This pipe takes a firefighting robot's water from the hose inlet at the rear up to its main valve: 40 L/s, up to 12 bar, dirty water, outdoors. The hose pulls on the inlet with up to 650 N.

Datum: where the horizontal inlet axis meets the vertical valve axis; x to the rear.
- The inlet fitting takes the pipe's end at x = 303.
- The DN65 valve flange has its face at z = 180 and takes the pipe's end 6 mm below that.
- Four tubes of 12 mm outside diameter leave sideways, one to each side at x = 109 and at x = 162.
- A relief branch with a 38 mm spigot leaves downward at x = 206.
- A support plate grips the pipe at x = 118 to 124.

Fittings will be bored to your outside diameter. Pressure loss matters. 60 a year.

One bent tube does the job with no joint in the turn. I take 63.5 × 3 mm in 304, which resists dirty water unpainted and welds to its fittings. The bore of 57.5 mm carries 40 L/s at 15 m/s. At 12 bar the wall sees 1.2 × 57.5 / 6 = 11.5 MPa, so the 3 mm is there for welding, bending and the hose's pull.

A wide bend loses less pressure, but the first side tubes at x = 109 should enter straight pipe. A centreline radius of 100 mm ends the bend at x = 100, and the hole's edge begins 3 mm beyond. At 1.6 times the diameter the tube needs a mandrel, or it would flatten.

That leaves straights of 203 mm toward the inlet and 74 mm under the flange. After bending, the pipe is drilled 12.2 mm right through for each pair of side tubes, and 38.2 mm from below for the relief branch.

The part in CadQuery (millimetres):

```python
"""Riser, drawn flat: x runs to the rear, y is the brief's z, and the brief's datum lies at (190, 264, 0). LEFT therefore points down the pipe's relief branch."""

import cadquery as cq

PANEL = 2
BOX_Z = (256, 520)
PAN_X, PIPE_D, PIPE_WALL, PIPE_R, PIPE_Z, PIPE_END = 190, 63.5, 3, 100, 264, 493
FLANGE_T = 18
VALVE_T = 46
PEDESTAL_T = 10
PEDESTAL_Z = BOX_Z[1] - PANEL - PEDESTAL_T
VALVE_Z = PEDESTAL_Z - FLANGE_T - VALVE_T / 2
RISER_TOP = VALVE_Z - VALVE_T / 2 - 6
SPRINKLER_X = 352
BRANCH_D = 12
CURTAIN_X = 299
RELIEF_X = 396
RELIEF_SPIGOT = 38
LEFT = (0, -1, 0)
BACK = (1, 0, 0)

path = (
    cq.Workplane("XY")
    .moveTo(PIPE_END, PIPE_Z)
    .hLineTo(PAN_X + PIPE_R)
    .tangentArcPoint((-PIPE_R, PIPE_R))
    .vLineTo(RISER_TOP)
)
pipe = (
    cq.Workplane("YZ", origin=(PIPE_END, PIPE_Z, 0))
    .circle(PIPE_D / 2)
    .circle(PIPE_D / 2 - PIPE_WALL)
    .sweep(path)
)

branches = (
    cq.Workplane("XY")
    .pushPoints([(SPRINKLER_X, PIPE_Z), (CURTAIN_X, PIPE_Z)])
    .circle((BRANCH_D + 0.2) / 2)
    .extrude(PIPE_D, both=True)
)
relief = (
    cq.Workplane(cq.Plane(origin=(RELIEF_X, PIPE_Z, 0), xDir=BACK, normal=LEFT))
    .circle((RELIEF_SPIGOT + 0.2) / 2)
    .extrude(PIPE_D)
)

result = pipe.cut(branches).cut(relief)
```
